Floor of a gearbox that turns a cleaning disc; 100,000 a year. Millimetres from the output axis, z from the tray's underside.
- Output bush: Ø12, 8 long, flange Ø16 x 2 with its top at z 4. It carries 95 N sideways. The deck below, at z -1, has a Ø16.5 hole.
- Gear pins Ø3 x 20, from z 0.6: (-8.3, 25.7), (13.3, 32.7), (28.4, 22.9). Gear undersides at z 4, 6.5 and 6. Tooth forces up to 93 N.
- Motor: axis along y at x 40.2, z 15; face at y 7.4, boss Ø6.4, two M3 holes 17 apart, one above the other.
- Ball bearing Ø6 x 3 on the motor's shaft, y 32 to 35, thrust 11 N both ways, fitted from above.
- Lid: ceiling z 19.4, holes at (-22, -12), (30.5, 39.5), (-11, 47.6).
- Supports below: (-14, -25.5), (17, -23), (3, 55).
- Screws for lid and supports: self-tapping, 2.9 x 8.

Gear centres, motor and worm bearing must keep their places under load, so one stiff moulding in glass-filled nylon holds them all.

The floor is 2 mm thick. A 16 mm spigot reaches 4 mm below it through the deck and gives the bush its full length. The pins press into 2.97 mm holes in posts that end 0.1 mm under each gear.

The motor screws to an upright wall 2.8 mm thick. Its bore and holes lie across the mould's draw, so a slide forms them.

The bearing lies in a half-round cradle that opens upward, with a shoulder on each side to take thrust both ways. Its pedestal would hide the lower motor screw, so a 6 mm hole runs under the bearing for the screwdriver. A second slide makes it.

Bosses take the lid's screws, and a low rim centres the lid. Three arms reach out to the supports.

CAD program (CadQuery, mm):

```python
"""Gearbox tray. The output axis is x = y = 0; the tray's underside is at z = 29, so z here is 29 more than in the brief."""

import math
import cadquery as cq

WALL, THIN_WALL, RIB = 2, 1.8, 1.2
SCREW_L = 8
PILOT_R, CLEAR_R, BOSS_R = 1.15, 1.7, 3.2  # radii of the self-tapping screw's pilot, clearance hole and boss
WORM_M, WORM_D, WORM_STARTS, WORM_TEETH = 0.6, 5, 2, 30
FIRST, SECOND, LAST = (0.6, 18, 42, 0), (0.8, 14, 43, 0.3), (1, 14, 40, 0.3)  # module, pinion, wheel, profile shift
TRAIN_ANGLES = (108, 18, -33)  # from each axis to the next, beginning at the output
LEAD_ANGLE = math.asin(WORM_STARTS * WORM_M / WORM_D)
WORM_WHEEL_R = WORM_M * WORM_TEETH / 2 / math.cos(LEAD_ANGLE)
WORM_Z, WORM_REACH = 44, 15.5  # the motor's axis, and from its face to the mesh
WORM_TO = 24.6
BEARING_D, BEARING_W, BEARING_PLAY = 6, 3, 0.04  # ball bearing 692 on the shaft's end: it takes the worm's thrust both ways
PEDESTAL, DRIVER_HOLE = (9.8, 6), 6  # its seat, with a way through for the lower motor screw
MOTOR_BOSS = 6.4
MOTOR_HOLES = 17
MOTOR_WALL = 2.8
TRAY_Z, CEILING_Z = 29, 48.4
TRAY_TOP = TRAY_Z + WALL
LOW_Z = 33
SPLIT_Z = 41
FACE = 5
PIN_D = 3
PIN_Z = 29.6
LOWER_BUSH = (8, 12, 8, 16)
BUSH_FLANGE, SPIGOT_R = 2, 8
LID_SCREWS = [(-22, -12), (30.5, 39.5), (-11, 47.6)]
MOUNTS = [(-14, -25.5), (17, -23), (3, 55)]  # two supports on the deck, one beyond it


def polar(r, angle, centre=(0, 0)):
    return centre[0] + r * math.cos(math.radians(angle)), centre[1] + r * math.sin(math.radians(angle))


def lean(height, draft):
    return abs(height) * math.tan(math.radians(draft))


def outline(corners, grow=0.0, z=0.0):
    """Lines and arcs anticlockwise round the circles (x, y, r); a negative r is a hollow corner."""
    following = corners[1:] + corners[:1]
    turns = [
        math.degrees(math.atan2(by - ay, bx - ax) - math.acos((ra - rb) / math.hypot(bx - ax, by - ay)))
        for (ax, ay, ra), (bx, by, rb) in zip(corners, following)
    ]
    x, y, r = corners[0]
    wire = cq.Workplane("XY", origin=(0, 0, z)).moveTo(*polar(r + grow, turns[0], (x, y)))
    for (x, y, r), before, after in zip(following, turns, turns[1:] + turns[:1]):
        wire = (
            wire.lineTo(*polar(r + grow, before, (x, y)))
            .tangentArcPoint(polar(r + grow, after, (x, y)), relative=False)
        )
    return wire.close()


def oblong(w, l, r):
    return [(sx * (w / 2 - r), sy * (l / 2 - r), r) for sx, sy in ((1, -1), (1, 1), (-1, 1), (-1, -1))]


def prism(corners, root, tip, grow, draft):
    """An outline extruded from z = root to z = tip, with draft."""
    wires = [outline(corners, grow, root).val(), outline(corners, grow - lean(tip - root, draft), tip).val()]
    return cq.Workplane(obj=cq.Solid.makeLoft(wires, True))


def fence(corners, root, tip, inner, outer):
    """A drafted rib along an outline."""
    return prism(corners, root, tip, outer, 0.6).cut(prism(corners, root, tip, inner, -0.6))


def turned(*profile):
    """A closed profile of (r, z) points, revolved about z."""
    return cq.Workplane("XZ").polyline(profile).close().revolve(360, (0, 0, 0), (0, 1, 0))


def post(r, tip, root, draft=0.8):
    """A boss or core pin of radius r at its tip."""
    return turned((0, tip), (r, tip), (r + lean(tip - root, draft), root), (0, root))


def pilot(mouth, floor):
    """A drafted hole for a self-tapping screw."""
    return post(PILOT_R + 0.04 - lean(mouth - floor, 0.7), floor, mouth, 0.7)


def centres(stage):
    return stage[0] * (stage[1] + stage[2]) / 2


THIRD_AT = polar(centres(LAST), TRAIN_ANGLES[0])
SECOND_AT = polar(centres(SECOND), TRAIN_ANGLES[1], THIRD_AT)
FIRST_AT = polar(centres(FIRST), TRAIN_ANGLES[2], SECOND_AT)
MOTOR_U, MOTOR_V = FIRST_AT[0] + WORM_WHEEL_R + WORM_D / 2, FIRST_AT[1] - WORM_REACH
PINS = [(THIRD_AT, LOW_Z), (SECOND_AT, SPLIT_Z - FACE - 0.5), (FIRST_AT, SPLIT_Z - FACE - 1)]  # each pin, and the underside of its gear
BEARING_AT = (MOTOR_U, MOTOR_V + WORM_TO + BEARING_W / 2)
GEARBOX = [(0, 0, 22), (MOTOR_U - 13.7, MOTOR_V + 2.5, -2.4), (MOTOR_U + 3.5, MOTOR_V + 7.4, 2.5), (MOTOR_U + 2.5, BEARING_AT[1] + 1, 6), (*LID_SCREWS[1], 4.8),
           (*LID_SCREWS[2], 4.8), (*THIRD_AT, 19), (*LID_SCREWS[0], 4.8)]  # the inside of the lid's wall


def cradle(r, length):
    """A half-round seat along y on the worm's axis, which opens upward."""
    top = WORM_Z + 3
    return (
        cq.Workplane("XZ", origin=(0, length / 2, 0))
        .moveTo(-r, WORM_Z)
        .threePointArc((0, WORM_Z - r), (r, WORM_Z))
        .lineTo(r + 0.1, top - 1.2)
        .lineTo(r + 0.6, top)
        .lineTo(-r - 0.6, top)
        .lineTo(-r - 0.1, top - 1.2)
        .close()
        .extrude(length)
    )


def driver_way(beyond):
    """The hole under the bearing, in line with the lower motor screw."""
    middle = WORM_TO + BEARING_W / 2
    return (
        post(DRIVER_HOLE / 2, middle - PEDESTAL[1] / 2 - 0.4, middle + PEDESTAL[1] / 2 + beyond, 0.6)
        .rotate((0, 0, 0), (1, 0, 0), -90)
        .translate((MOTOR_U, MOTOR_V, WORM_Z - MOTOR_HOLES / 2))
    )


wall_top, spigot = WORM_Z + MOTOR_HOLES / 2 + 3.6, TRAY_TOP + BUSH_FLANGE - LOWER_BUSH[2]

tray = outline(GEARBOX, THIN_WALL, TRAY_Z).extrude(WALL)
for at, toward in zip(MOUNTS, ((0, 0), (0, 0), (MOUNTS[2][0], 30))):
    dx, dy = at[0] - toward[0], at[1] - toward[1]
    middle = ((at[0] + toward[0]) / 2, (at[1] + toward[1]) / 2, TRAY_Z)
    arm = cq.Workplane(cq.Plane(middle, (dx, dy, 0), (0, 0, 1))).slot2D(math.hypot(dx, dy) + 8, 8).extrude(WALL)
    tray = tray.union(arm)
tray = tray.union(
    cq.Workplane("XY", origin=(MOTOR_U - 2, MOTOR_V, TRAY_Z)).box(26, 8, WALL, centered=(True, False, False))
)
tray = tray.union(fence(GEARBOX, TRAY_TOP, TRAY_TOP + 1.2, -0.1 - RIB, -0.1))  # the rim that centres the lid

# motor wall: square on the motor's side, drafted on the other
motor_wall = (
    cq.Workplane("XZ", origin=(MOTOR_U, MOTOR_V, 0))
    .polyline([(-13.4, TRAY_TOP), (10.8, TRAY_TOP), (10.4, WORM_Z + 6), (4.5, wall_top), (-4.5, wall_top), (-13, WORM_Z + 4)])
    .close()
    .pushPoints([(0, WORM_Z)])
    .circle(MOTOR_BOSS / 2 + 0.05)
    .pushPoints([(0, WORM_Z - MOTOR_HOLES / 2), (0, WORM_Z + MOTOR_HOLES / 2)])
    .circle(CLEAR_R - 0.1)
    .extrude(-2 * MOTOR_WALL)
)
drafted = (
    cq.Workplane("YZ", origin=(MOTOR_U - 20, MOTOR_V, 0))
    .polyline([
        (0, TRAY_TOP),
        (MOTOR_WALL + lean(WORM_Z - TRAY_TOP, 0.6), TRAY_TOP),
        (MOTOR_WALL - lean(wall_top - WORM_Z, 0.6), wall_top),
        (0, wall_top),
    ])
    .close()
    .extrude(40)
)
tray = tray.union(motor_wall.intersect(drafted))

# the bearing's cradle: a shoulder on each side of its outer ring
bearing = (*BEARING_AT, 0)
tray = (
    tray.union(prism(oblong(*PEDESTAL, 0.6), TRAY_TOP, WORM_Z + 2.5, 0, 0.6).translate(bearing))
    .cut(cradle(BEARING_D / 2 + BEARING_PLAY, BEARING_W + 2 * BEARING_PLAY).translate(bearing))
    .cut(cradle(BEARING_D / 2 - 0.5, 2 * PEDESTAL[1]).translate(bearing))
    .cut(driver_way(0.4))
)

bore = LOWER_BUSH[1] / 2 - 0.04
tray = tray.union(post(SPIGOT_R, spigot, TRAY_Z)).cut(
    turned((0, spigot), (bore, spigot), (bore, TRAY_TOP - 0.4), (bore + 0.4, TRAY_TOP), (0, TRAY_TOP))
)

for at, gear_z in PINS:
    top, r = gear_z - 0.1, PIN_D / 2 - 0.015
    tray = (
        tray.union(post(2.9, top, TRAY_TOP, 3).translate((*at, 0)))
        .union(post(2.9, PIN_Z - 1.2, TRAY_Z, 3).translate((*at, 0)))
        .cut(turned((0, PIN_Z), (r, PIN_Z), (r, top - 0.3), (r + 0.3, top), (0, top)).translate((*at, 0)))
    )

for at in LID_SCREWS:
    tray = (
        tray.union(post(BOSS_R - 0.3, CEILING_Z, TRAY_TOP).translate((*at, 0)))
        .cut(pilot(CEILING_Z, CEILING_Z - SCREW_L).translate((*at, 0)))
        .cut(post(1.5, CEILING_Z - SCREW_L - 1.5, TRAY_Z).translate((*at, 0)))
    )

tray = tray.cut(cq.Workplane("XY", origin=(0, 0, TRAY_Z)).pushPoints(MOUNTS).circle(CLEAR_R).extrude(WALL))

result = tray
```
